Two inductive switches tell a pallet shuttle whether its lift is up or down. They need a holder, 100 a year.

Measure from the lift shaft's axis, which lies 63 mm above the chassis floor. The shaft is 36 mm thick and is lowered in from above after the holder is in place. A flag on it swings half a turn, and its end passes 40 mm to either side of the axis at shaft height. The switches have M12 threads 40 mm long, sense at up to 4 mm, and point along the shaft at the flag's flat face.

Two M4 floor studs stand 40 mm from that face, 20 mm either side of the axis. Other parts begin 60 mm either side of the axis. Loads are only vibration and cable pull.

The shaft arrives from above, so a closed ring around it is ruled out. I use an upright plate with a 42 mm slot open at the top, which leaves 3 mm round the shaft.

With so little load, 3 mm S235 is enough: laser-cut, folded once and zinc plated. The upright is 88 mm high and 108 mm wide, inside the 120 mm available. Two 12.5 mm holes sit 40 mm either side of the axis, at shaft height, where the flag's end passes.

The 34 mm foot points away from the flag. Its 4.5 mm holes drop over the studs and put the upright 18 mm from the flag's face. The switches' long threads cross that distance, and nuts on both sides of the sheet set the sensing gap.

The model, in CadQuery:

```python
"""Switch bracket. z = 0 is the top of the chassis floor, 63 mm below the lift shaft's axis. The shaft runs along x, over y = 0; x = 0 is the upright's face toward the flag."""

import cadquery as cq

FLOOR_T = 3
CLEAR = {3: 3.4, 4: 4.5, 5: 5.5, 6: 6.6, 8: 9, 10: 11}
CHAIN_10B_PITCH = 15.875
LIFT_Z = 66
LIFT_BAR = 36
LIFT_Y = 55 * CHAIN_10B_PITCH / 4
FLAG_X = 150
FLAG_T = 10
SWITCH_R = 40
SWITCH_BRACKET = (3, 108, 88, 34)  # sheet, width, height, foot
BOTH = (-1, 1)


def drilled(places, d, depth):
    return cq.Workplane("XY").pushPoints(places).circle(d / 2).extrude(-depth)


SWITCH_X = FLAG_X + FLAG_T + 18
SWITCH_FEET = [(SWITCH_X + 22, LIFT_Y + y) for y in (-20, 20)]


def angle_section(t, foot, upright):
    """The section of a folded sheet."""
    return (
        cq.Workplane("XZ")
        .moveTo(foot, 0)
        .lineTo(2 * t, 0)
        .tangentArcPoint((0, 2 * t), relative=False)
        .lineTo(0, upright)
        .lineTo(t, upright)
        .lineTo(t, 2 * t)
        .tangentArcPoint((2 * t, t), relative=False)
        .lineTo(foot, t)
        .close()
    )


t, width, height, foot = SWITCH_BRACKET
slot = (
    cq.Workplane("YZ")
    .center(0, LIFT_Z - FLOOR_T + height / 2)
    .slot2D(height + LIFT_BAR + 6, LIFT_BAR + 6, 90)
    .extrude(t)
)
switch_holes = (
    cq.Workplane("YZ")
    .pushPoints([(s * SWITCH_R, LIFT_Z - FLOOR_T) for s in BOTH])
    .circle(6.25)
    .extrude(t)
)

result = (
    angle_section(t, foot, height)
    .extrude(width / 2, both=True)
    .cut(slot)
    .cut(switch_holes)
    .cut(drilled([(x - SWITCH_X, y - LIFT_Y, t) for x, y in SWITCH_FEET], CLEAR[4], t))
)
```
